This is the striking tooth of a small combat robot's drum. It is meant to wear out and be swapped from outside between bouts, so we need forty a year plus spares.

All radii are from the drum's axis.

- Drum: Ø64, 10,000 rpm in one direction; a tooth must also fit turned end for end. The socket is 18.2 mm wide and 27.9 long, with its floor at radius 20 and 4.5 mm bevels at both ends of the floor. Two 3.4 mm holes, 13 mm apart, lead on inward.
- Axle: M3 threads in line with those holes, from radius 8.5 to 4.5.
- The robot's front wall passes at radius 42, and the tooth must not touch it.

A full blow is 2,500 N on the tip, along the direction of travel. Opponents are plastic and light metal; the arena is dry.

A wear part needed in small numbers should be quick to remake, so the tooth is PETG, printed solid. Its profile lies on the bed, which puts the layers along the blow rather than across it.

The root is 18 × 27.5 mm and stands 11 mm deep, with bevels that lead it into the socket. The top is at radius 39 and its corners at 39.9, which leaves 2.1 mm to the wall. Both flanks are undercut to give the striking face about 3° of rake; being symmetrical, the tooth fits either way round.

It weighs about 10 g, so the spin pulls 0.0103 × 0.029 × 1,047² = 330 N. Two M3 × 30 screws take that into the axle, not the drum. Their heads bear at radius 34, sunk 2 mm below the top, and they fill the whole thread.

I expect the tooth to give at about 2,700 N. That is little above a full blow, and needs a test.

CAD program (CadQuery, mm):

```python
"""Tooth."""

import cadquery as cq

SIDES = (1, -1)
M3_CLEAR = 3.4
M3_BORE = 6
TOOTH_W = 27.5
TOOTH_PITCH = 13
TOOTH_TOP = 39
TOOTH_SEAT, TOOTH_GRIP, TOOTH_BEVEL = 20, 14, 4.5  # the root stands 11 deep in its socket
TOOTH_OUTLINE = [(TOOTH_TOP, 8.5), (35, 7.4), (31.5, 9), (TOOTH_SEAT, 9)]  # half; the striking face has 3 degrees of rake


def mirrored(half):
    """A closed outline from its upper half."""
    return [*half, *[(x, -y) for x, y in reversed(half)]]


TOOTH_HOLES = [(0, s * TOOTH_PITCH / 2) for s in SIDES]


def tooth_block(outline, side_play, end_play):
    """A tooth or its socket; the root's bevels lead it in."""
    return (
        cq.Workplane("XY")
        .polyline(mirrored([(x, y + side_play) for x, y in outline]))
        .close()
        .extrude(TOOTH_W / 2 + end_play, both=True)
        .faces("<X")
        .edges("|Y")
        .chamfer(TOOTH_BEVEL)
    )


result = (
    tooth_block(TOOTH_OUTLINE, 0, 0)
    .faces(">X")
    .workplane(origin=(TOOTH_TOP, 0, 0))
    .pushPoints(TOOTH_HOLES)
    .cboreHole(M3_CLEAR, M3_BORE, TOOTH_TOP - TOOTH_SEAT - TOOTH_GRIP)
)
```
